Cover the battery bay of an electric yard vehicle, and carry its beacon. Datum: floor under the axle's middle; x right, y forward, z up, in mm.

Two chassis rails, x ±322 to ±334, have level top edges at z 800 from y −210 backward. M6 threads stand in those edges at x ±328, y −270 and −540. On each rail a hinge lug rises between y −638 and −606. The battery in its tray reaches forward to y −210 and up to z 785; its front must be shielded from spray down to about z 620.

On the outside of the right rail, from y −450 to −310, two M8 bolts hold a bulkhead plate with four hydraulic unions. Their inner ends reach in over the rail to x 322 at z 834, and their hoses loop on above the cover to the steering pivot.

A hood covers everything behind y −640. Its front edge reaches down to z 815, and swings back and up as it opens. Rain that runs back under it must not reach the electrics.

The beacon, 0.25 kg, sits at y −500 on the middle line, with M4 screws 88 apart across the vehicle and a cable through a 12 mm grommet. The cover comes off for battery service. 40 a year.

A single folded sheet gives a roof without seams. It is 2 mm S235, laser-cut, folded and painted, and at about 7 kg light enough to lift off by hand. Four M6 screws hold it, but they aren't all: the hose unions stand 11 mm inward over its right edge. So for battery service the hood is opened, the beacon's cable disconnected, and the bulkhead taken off its two M8 bolts and laid aside with its hoses on.

The top lies on the rails at z 800. It runs back under the hood to y −668 and ends in a 20 mm lip that dams the rain. The lip stands clear behind the hood's front edge, which swings up over it, and the sheet below that edge is flat, 13 mm clear. In front, an apron drops to z 610 at y −204, ahead of the battery.

The main width is 638 mm, so the apron hangs between the rails with 3 mm a side. Only from y −600 to −216 does the top widen to 667 mm, to rest on the rails and take the screws. The widening stops 6 mm short of the hinge lugs. Holes of 4.5 and 12 mm serve the beacon.

The part in CadQuery (millimetres):

```python
"""Battery cover."""

import cadquery as cq

SIDES = (-1, 1)
CLEAR = {3: 3.4, 4: 4.5, 5: 5.5, 6: 6.6, 8: 9, 10: 11, 12: 13.5, 16: 17.5, 20: 22}  # ISO 273, medium


def grid(xs, ys):
    return [(x, y) for x in xs for y in ys]


AXLE_Z = 450
BOX = 260
BOX_TOP = AXLE_Z + BOX / 2
RAIL_X = 322
RAIL_T = 12
RAIL_TOP = 800
RAIL_OUT = RAIL_X + RAIL_T
GUTTER_Y, GUTTER_TOP = -668, 820  # mudguards and battery cover run on under the hood and end in a lip
HINGE = (-622, 862)
TRAY_Y = -210
COVER_T, COVER_Y, COVER_SCREWS = 2, TRAY_Y + 6, grid((-328, 328), (-270, -540))
BEACON, BEACON_HOLE = (0, -500), 12

COVER_X, APRON_X, COVER_WINGS = RAIL_OUT - 0.5, RAIL_X - 3, (HINGE[0] + 22, COVER_Y - 12)
BEACON_SCREWS = [(BEACON[0] + s * 44, BEACON[1]) for s in SIDES]

BEND_IN, BEND_OUT = COVER_T, 2 * COVER_T  # inner and outer radius of the bends

# The bent sheet: lip, top and apron
cover = (
    cq.Workplane("YZ")
    .moveTo(GUTTER_Y, GUTTER_TOP)
    .lineTo(GUTTER_Y, RAIL_TOP + BEND_OUT)
    .tangentArcPoint((BEND_OUT, -BEND_OUT))
    .lineTo(COVER_Y - BEND_IN, RAIL_TOP)
    .tangentArcPoint((BEND_IN, -BEND_IN))
    .lineTo(COVER_Y, BOX_TOP + 30)
    .lineTo(COVER_Y + COVER_T, BOX_TOP + 30)
    .lineTo(COVER_Y + COVER_T, RAIL_TOP + COVER_T - BEND_OUT)
    .tangentArcPoint((-BEND_OUT, BEND_OUT))
    .lineTo(GUTTER_Y + COVER_T + BEND_IN, RAIL_TOP + COVER_T)
    .tangentArcPoint((-BEND_IN, BEND_IN))
    .lineTo(GUTTER_Y + COVER_T, GUTTER_TOP)
    .close()
    .extrude(APRON_X, both=True)
)

# Wings over the rails
wings = (
    cq.Workplane("XY", origin=(0, sum(COVER_WINGS) / 2, RAIL_TOP))
    .rect(2 * COVER_X, COVER_WINGS[1] - COVER_WINGS[0])
    .extrude(COVER_T)
)
cover = cover.union(wings)

# Screw holes and the beacon's cable hole
top = cq.Workplane("XY", origin=(0, 0, RAIL_TOP))
cover = (
    cover
    .cut(top.pushPoints(COVER_SCREWS).circle(CLEAR[6] / 2).extrude(COVER_T))
    .cut(top.pushPoints(BEACON_SCREWS).circle(CLEAR[4] / 2).extrude(COVER_T))
    .cut(top.pushPoints([BEACON]).circle(BEACON_HOLE / 2).extrude(COVER_T))
)

result = cover
```
